A therapy glove's bellows wants to arch away from the finger when it bends. This part closes over a neck of the bellows and holds it down on a seat that is fixed to the cloth. 700,000 are needed a year, pushed on by hand; 60,000 of them only cover an air tube, which is thinner than the neck.

Datum: cloth surface under the neck's middle; x along the finger, z up.
- Neck: 12 mm diameter, axis at z = 12.5; the folds on either side are 21 mm across and leave 9 mm along x.
- Seat: 8 × 18 mm, top at z = 5.5. Its socket is 5.2 mm long in x and reaches out to y = ±8.1. Inside stand two cheeks with outer faces at y = ±6.1, sloping in to ±5.3 at the top. Their undersides are ledges at z = 3.5, open from below. At each end of the socket a saddle, 9.6 mm wide, rises to z = 8.5 and carries the neck.
- Lift from the neck: 17 N.
- Users will squeeze it from both sides; it must stay shut.

Since a squeeze must not open it, the barbs point inward: squeezing pushes them further under the seat's ledges. They overlap by 0.6 mm.

The cap is an arched band 8 mm long and 1.2 mm thick, 18 mm wide and reaching z = 21.5, below the tops of the folds. A 1.2 mm web across its middle fits round the neck and holds it down. The web runs on down both sides as ribs, which stiffen them against a pinch. Its slot is 12 mm wide, so the neck sits in it without being squashed. On the way there it has to get past the barbs, which stand 11 mm apart: the neck gives by 1 mm, or each leg springs out by 0.5 mm, less than the 0.6 mm that the cheeks then ask of it.

Each leg is 5 × 1.1 mm and carries 8.5 N. The hook sits 0.95 mm off the leg's middle, which gives 8 MPa in bending plus 1.5 MPa in tension. PP takes that and springs well. The shape is symmetrical about the web, so a two-part injection mould opens along x without slides.

The model, in CadQuery:

```python
"""Clip cap."""

import cadquery as cq

AXIS_H = 12.5  # centre line above the cloth
NECK_R = 6
CLIP_L, CLIP_W, CLIP_WALL = 8, 18, 1.2
SEAT_H = 5.5
CAP_H = 21.5
SHOULDER_H = 16.5
TONGUE_L, TONGUE_T, TONGUE_Y = 5, 1.1, 7.3  # the cap's snap legs
BARB, LEDGE_Z = 0.7, 3.5
PLAY = 0.1
FLOOR = 1.5
LATCH_PLAY = 0.15  # between barb and ledge
WEB_L = 1.2
DRAFT = 1
LEAD_IN = 0.3
TONGUE_MIDDLE = TONGUE_Y - TONGUE_T / 2


def arch_face(half_foot, half_width, top, foot):
    """The outline (y, z) of a cap: sides that rise to the shoulders, and a round top."""
    shoulder = SHOULDER_H - (CLIP_W / 2 - half_width) / 2
    return (
        cq.Sketch()
        .segment((-half_width, shoulder), (-half_foot, foot))
        .segment((half_foot, foot))
        .segment((half_width, shoulder))
        .arc((half_width, shoulder), (0, top), (-half_width, shoulder))
        .assemble()
        .vertices(">Y")
        .fillet(1)
        .reset()
    )


def tongue(root=SEAT_H):
    """One snap leg, free from its root down, with a lead-in under its barb; that points inward."""
    half, catch = TONGUE_T / 2, LEDGE_Z - LATCH_PLAY
    corners = [(-half, root + 0.5), (-half, FLOOR), (half - LEAD_IN, FLOOR), (half + BARB, catch - 0.4), (half + BARB, catch), (half, catch), (half, root + 0.5)]
    return (
        cq.Workplane("YZ")
        .polyline([(TONGUE_MIDDLE - y, z) for y, z in corners])
        .close()
        .extrude(TONGUE_L / 2, both=True)
    )


# the band
band = arch_face(TONGUE_Y + PLAY, CLIP_W / 2, CAP_H, SEAT_H).face(
    arch_face(TONGUE_Y - CLIP_WALL, CLIP_W / 2 - CLIP_WALL, CAP_H - CLIP_WALL, SEAT_H), mode="s"
)
part = (
    cq.Workplane("YZ")
    .placeSketch(band)
    .extrude(CLIP_L / 2, taper=DRAFT * 0.6)
    .mirror("YZ", union=True)
)

# the web holds the neck down, and runs down both sides as ribs against a pinch
web = (
    arch_face(TONGUE_Y - 0.5, CLIP_W / 2 - 0.5, CAP_H - 0.5, SEAT_H)
    .push([(0, AXIS_H)])
    .circle(NECK_R, mode="s")
    .reset()
    .push([(0, AXIS_H / 2)])
    .rect(2 * NECK_R, AXIS_H, mode="s")
    .reset()
)
part = part.union(cq.Workplane("YZ").placeSketch(web).extrude(WEB_L / 2, both=True))

leg = tongue()
result = part.union(leg).union(leg.mirror("XZ"))
```
